We need the floor and sides of a tracked robot's sealed hull, 20 a year. Datum: front axle line, y rearward, x from the middle, z from the ground, in mm.

The sides' outer faces lie at x ±127, from y 58 to 495. A lid rim rests on them at z 128, and separate walls close both ends. Keep 35 of ground clearance.

Each side carries a track drive at y 440, z 84.5: a 54 pilot passes through, with four M5 on a 64 circle at 45°, taking 20 N m. Also on each side: M6 at y 84, z 70.5 and 98.5, and at y 98, z 84.5; M5 at y 171 and 344, z 59.5 and 109.5; a 16 mm socket at y 257.5, z 84.5.

Six standoffs, 7.1 in diameter, are pressed into the floor at x ±98, y 83, 272 and 392. Rain and splashes must stay out.

Floor and sides are one 4 mm sheet of 5052-H32, laser-cut and bent to a U. This alloy bends and welds well, and the lower corners have no seam that could leak. The end walls and the rim are welded to it. At 20 a year a casting pattern wouldn't pay.

The outer bend radius is 9 mm and the inner 5 mm. The underside lies 40 mm above the ground.

The drive's 20 N m puts 20 / (4 × 0.032) = 156 N on each M5 screw. Over 5 × 4 mm of wall that is 8 MPa, so the sheet needs no doubler there.

Both sides have the same holes in line. The pilot's hole is 54.5 mm, because the hull only lets the pilot through and doesn't centre it. The floor's six holes are 7.1 mm for the standoffs. The edges at both ends have a 0.5 mm chamfer.

The part in FreeCAD (millimetres):

```python
"""Hull pan."""

import math

import FreeCAD as App
import Part
from FreeCAD import Vector

CLEARANCE = {2: 2.4, 2.5: 2.9, 3: 3.4, 4: 4.5, 5: 5.5, 6: 6.6, 8: 9}
EDGE_BREAK = 0.5  # chamfer on cut edges of pieces too large for the tumbler


def grid(us, vs):
    return [(u, v) for u in us for v in vs]


def both(v):
    return (-v, v)


def polar(r, angle, centre=(0, 0)):
    return centre[0] + r * math.cos(math.radians(angle)), centre[1] + r * math.sin(math.radians(angle))


def circle_of(d, count, start=0, centre=(0, 0)):
    return [polar(d / 2, start + k * 360 / count, centre) for k in range(count)]


AXLE_Z = 84.5
WHEELBASE = 440
BRACKET_SCREWS = [(84, -14), (84, 14), (98, 0)]
BOX_Y = (166, 349)
BOX_END_T = 10
BOX_END_Y = (BOX_Y[0] + BOX_END_T / 2, BOX_Y[1] - BOX_END_T / 2)
BOX_SCREW_Z = both(25)
BATTERY_PLUG = (sum(BOX_Y) / 2, 0)
BATTERY_SOCKET = 16
HOUSING_SCREWS = circle_of(64, 4, 45)
MOTOR_PILOT = 54
HULL_X, HULL_Y, HULL_Z, PAN_T = 127, (58, 495), 40, 4
RIM_Z = (128, 138)
TRAY_POSTS = grid(both(98), (83, 272, 392))


def side_holes():
    """The side's M6 and M5 holes apart from the drive's, as (diameter, points)."""
    return [(CLEARANCE[6], BRACKET_SCREWS), (CLEARANCE[5], grid(BOX_END_Y, BOX_SCREW_Z))]


inner = HULL_X - PAN_T
half = [(HULL_X, HULL_Z), (HULL_X, RIM_Z[0]), (inner, RIM_Z[0]), (inner, HULL_Z + PAN_T)]
corners = half + [(-x, z) for x, z in reversed(half)]
points = [Vector(x, HULL_Y[0], z) for x, z in corners]
profile = Part.Face(Part.makePolygon(points + points[:1]))
tub = profile.extrude(Vector(0, HULL_Y[1] - HULL_Y[0], 0))

# Bends between the floor and the sides
for x, z, r in [(HULL_X, HULL_Z, 2 * PAN_T + 1), (inner, HULL_Z + PAN_T, PAN_T + 1)]:
    bends = [e for e in tub.Edges
             if abs(abs(e.CenterOfMass.x) - x) < 1e-3 and abs(e.CenterOfMass.z - z) < 1e-3]
    tub = tub.makeFillet(r, bends)

# The outer edges of the first and last face along Y
rims = [e for e in tub.Edges if abs(e.Vertexes[0].Y - e.Vertexes[-1].Y) < 1e-4]
tub = tub.makeChamfer(EDGE_BREAK, rims)

axle = [
    (CLEARANCE[5], [(WHEELBASE + u, v) for u, v in HOUSING_SCREWS]),
    (MOTOR_PILOT + 0.5, [(WHEELBASE, 0)]),
    (BATTERY_SOCKET + 0.5, [BATTERY_PLUG]),
]
holes = []
for d, places in side_holes() + axle:
    for y, z in places:
        holes.append(Part.makeCylinder(d / 2, 2 * HULL_X + 2, Vector(-HULL_X - 1, y, AXLE_Z + z), Vector(1, 0, 0)))
for x, y in TRAY_POSTS:
    holes.append(Part.makeCylinder(7.1 / 2, PAN_T + 2, Vector(x, y, HULL_Z - 1)))

result = tub.cut(holes)
Part.show(result)
```
